Cooling air, about 1.2 l/s, enters a quadcopter's waist through this panel, which must keep splashes and grit from going straight in. It is fitted after the wiring, from outside, between two plates 29 mm apart; measured from the body's centre, the upper plate has 3.4 mm holes 80.5 mm out and 44.5 mm to either side, the corner pieces begin 49.5 mm to either side, the body's outline lies at 87 mm, and the space behind is free in to 74 mm, save that on one side of the body a cable slot's rubber lip, 26 mm long in the middle and 0.8 mm high, lies on the lower plate out to 80.3 mm. A water-repellent mesh, 78 x 27 x 0.5 mm, must lie flat behind the openings, and 200 panels are needed a year.

Because the wiring is finished before the panel goes in, it has to slide between the plates: it is 28.5 mm high and hangs on two bosses with threaded inserts, reached through the upper plate. Sintering usually holds only ±0.3 mm, so with just 0.2 mm of play a panel could come out 29.1 mm high, 0.1 mm too much for the gap; with 0.5 mm of play the highest is 28.8 mm and still slides in. The 0.2 to 0.8 mm left open under the lower edge is closed with a bead of non-setting sealant once the panel is screwed up. Sintered PA12 gives bosses, recess and louvres in one piece.

The air enters at the bottom of a recess, 78 x 24 mm and 8 mm deep, so spray along the body passes the slots by. Three slots, 72 x 5.5 mm, open about 1,170 mm², and 1.2 l/s then passes at only 1 m/s. The strips between them would be 2 mm wide and 72 mm long, too limp alone. A louvre 1.5 mm thick stands 4 mm out from each; it stiffens the strip and sheds drips from the slot below. The recess's flat back carries the mesh.

The model, in OpenSCAD:

```openscad
// Vent panel. The long recess of the band: a louvred air inlet.

$fn = 96;
eps = 0.01;

INSERT_D = 4;  // M3 heat-set insert
INSERT_L = 4;
GAP_HALF = 14.5;
PANEL_FACE = 85;
PANEL_T = 2;
PANEL_HALF = 49.3;
PANEL_PLAY = 0.5;  // the play is in height, where sintering can add 0.3
PANEL_BOSS_AT = [80.5, 44.5];
PANEL_BOSS_D = 7.2;
RECESS = [78, 24];
RECESS_FLOOR = 77;
RECESS_WALL = 1.5;
VENT_SLOT = [72, 5.5];
VENT_PITCH = 7.5;
LOUVRE = [4, 1.5];

depth = PANEL_FACE - RECESS_FLOOR;

module rounded_rect(size, r) {
    offset(r = r)
        square([size[0] - 2 * r, size[1] - 2 * r], center = true);
}

module slot(size) {
    hull()
        for (s = [-1, 1])
            translate([s * (size[0] - size[1]) / 2, 0])
                circle(d = size[1]);
}

module at_bosses() {
    for (s = [1, -1])
        translate([s * PANEL_BOSS_AT[1], PANEL_BOSS_AT[0] - PANEL_FACE])
            children();
}

// A waist panel with its outer face on z = 0 and y up. It slides in between
// the plates when the wiring is done, and hangs on two screws.
module panel_blank() {
    high = 2 * GAP_HALF - PANEL_PLAY;
    translate([0, GAP_HALF, 0])
        rotate([90, 0, 0])
            difference() {
                linear_extrude(high) {
                    translate([-PANEL_HALF, -PANEL_T])
                        square([2 * PANEL_HALF, PANEL_T]);
                    at_bosses()
                        circle(d = PANEL_BOSS_D);
                }
                translate([0, 0, -eps])
                    linear_extrude(INSERT_L + 2 + eps)
                        at_bosses()
                            circle(d = INSERT_D);
            }
}

module louvres() {
    for (s = [-1, 1])
        translate([-VENT_SLOT[0] / 2 - 1, s * VENT_PITCH / 2 - LOUVRE[1] / 2, -depth - eps])
            cube([VENT_SLOT[0] + 2, LOUVRE[1], LOUVRE[0] + eps]);
}

difference() {
    union() {
        panel_blank();
        translate([0, 0, -depth - RECESS_WALL])
            linear_extrude(depth + RECESS_WALL)
                rounded_rect([RECESS[0] + 2 * RECESS_WALL, RECESS[1] + 2 * RECESS_WALL], 2 + RECESS_WALL);
    }
    translate([0, 0, -depth])
        linear_extrude(depth + eps)
            rounded_rect(RECESS, 2);
    translate([0, 0, -depth - RECESS_WALL - eps])
        linear_extrude(RECESS_WALL + 2 * eps)
            for (i = [-1 : 1])
                translate([0, i * VENT_PITCH])
                    slot(VENT_SLOT);
}
louvres();
```
